A platen's reducer, motor and bearing supports are assembled on one base, which is then lifted to the machine and pushed in from behind over three beams. 40 a year.

Datum: platen axis, y rearward, z = 0 at the beams' tops.

- Beams 50.8 wide at y = -195, 340 and 815; M12 at x = ±200 in each.
- Four 44.45 support rods at radius 285, on both axes, M12 in their ends; each presses down with up to 3 kN.
- Reducer: M16 at radius 210, at 15, 165, 225 and 315°. A shaft 70 across passes through the middle.
- Motor slide: M12 at x = -150 and 165, y = 493 and 763. Its plate lies flat on the base, from x = -175 to 190 and y = 453 to 815, less a notch for the jack block, 170 wide, from y = 785 to its rear edge. Its jack block: M10 at (±25, 816).
- Union stay, below: M6 at (-65, 0) and (-90, 0).
- Belt guard, on top: M5 at (250, 46), (302, 46), (254, 310), (254, 500), (250, 753), (250, 776).
- A tank lid, 92 across at (143, -270), must stay reachable from above.
- Cheeks at x = ±347.7.

Everything that must stay aligned sits on one S235 plate, plasma cut, stress relieved and faced on both sides to 25.4 mm. The thickness gives the reducer's M16 screws full threads.

The base slides over the beams, so nothing may stand out below. The rods' M12 screws enter from underneath, with their 12 mm heads in 13 mm counterbores.

The front rod stands ahead of the first beam. Only a tapering nose reaches it, so the tank's lid stays open to hand beside it. At the nose's root, 200 mm wide, 3 kN on a 63 mm lever gives about 9 MPa.

A 100 mm hole passes the shaft. A 220 mm square opening under the motor takes a sling only while the base is bare; the motor's slide plate then covers it completely. The assembled drive must therefore be raised on a lift table, level with the beams' tops, and pushed in from there. The threads for the stay are blind from below and those for the guard blind from above.

The part in CadQuery (millimetres):

```python
"""Drive base."""

import math
import cadquery as cq

DRIVE_BEAM_Y = (-195, 340, 815)
BASE_SCREW_X = 200
BASE_Z, BASE_T = 420, 25.4  # height of the base's top over the floor, and its thickness
BASE_FRONT = -222  # beside its nose the base leaves the tank's filler open
WORM_Y = 175
WORM_H = 115
REDUCER_FOOT_R = 210
REDUCER_FOOT_ANGLES = (15, 165, 225, 315)
BELT_CENTRES = 457.8
BELT_TAKE_UP = 14
BELT_GUARD_SCREWS = [(250, 753), (250, 776)]
GUARD_BACK_SCREWS = [(254, 310), (254, 500)]
GUARD_END_SCREWS = [(250, 46), (302, 46)]
MOTOR_PLATE_T = 19.05
MOTOR_PLATE_SLOTS = [(x, y) for x in (-150, 165) for y in (-135, 135)]
JACK_HOLD_X = 25
JACK_GAP = BELT_TAKE_UP + 4
JACK_BAR = 25.4
JACK_NOTCH_Y = 157
PROP_R = 285
PROP_SINK = 13
RIM_R = 315
UNION_STAY_SCREWS = [(-65, 0), (-90, 0)]
CLEAR = {4: 4.5, 5: 5.5, 6: 6.6, 8: 9, 10: 11, 12: 13.5, 16: 17.5}
MOTOR_H = 160  # shaft height
WORM_Z = BASE_Z + WORM_H
MOTOR_AXIS_Z = BASE_Z + MOTOR_PLATE_T + MOTOR_H
BELT_SLOPE = math.asin((MOTOR_AXIS_Z - WORM_Z) / BELT_CENTRES)
MOTOR_Y = WORM_Y + BELT_CENTRES * math.cos(BELT_SLOPE)
JACK_Y = MOTOR_Y + JACK_NOTCH_Y + JACK_GAP + JACK_BAR / 2


def polar(radius, angle):
    return radius * math.cos(math.radians(angle)), radius * math.sin(math.radians(angle))


def shifted(points, by):
    return [(u + by[0], v + by[1]) for u, v in points]


def mirrored(half):
    return half + [(-u, v) for u, v in reversed(half)]


def reducer_feet():
    return [polar(REDUCER_FOOT_R, angle) for angle in REDUCER_FOOT_ANGLES]


def base_screws():
    return [(x, y) for y in DRIVE_BEAM_Y for x in (-BASE_SCREW_X, BASE_SCREW_X)]


base = (
    cq.Workplane("XY")
    .polyline(mirrored([(45, -RIM_R), (100, BASE_FRONT), (260, BASE_FRONT), (RIM_R, -170), (RIM_R, 60), (265, 110), (265, 840)]))
    .close()
    .extrude(BASE_T)
)

# the underside is smooth, so that the drive skids in over the beams
base = (
    base.polarArray(PROP_R, 0, 360, 4).circle(20 / 2).cutBlind(PROP_SINK)
    .pushPoints(UNION_STAY_SCREWS).circle(6 / 2).cutBlind(16)
)

base = (
    base.faces(">Z").workplane(origin=(0, 0, 0))
    .hole(100)
    .pushPoints(base_screws()).hole(CLEAR[12])
    .polarArray(PROP_R, 0, 360, 4).hole(CLEAR[12])
    .pushPoints(reducer_feet()).hole(16)
    .pushPoints(shifted(MOTOR_PLATE_SLOTS, (0, MOTOR_Y))).hole(12)
    .pushPoints([(-JACK_HOLD_X, JACK_Y), (JACK_HOLD_X, JACK_Y)]).hole(10)
    .pushPoints(GUARD_END_SCREWS + GUARD_BACK_SCREWS + BELT_GUARD_SCREWS).hole(5, 14)
)

# takes a sling while the base is bare; the motor's slide plate covers it later
motor_opening = (
    cq.Workplane("XY", origin=(0, MOTOR_Y, 0))
    .rect(220, 220)
    .extrude(BASE_T)
    .edges("|Z")
    .fillet(30)
)
base = base.cut(motor_opening)

result = base
```
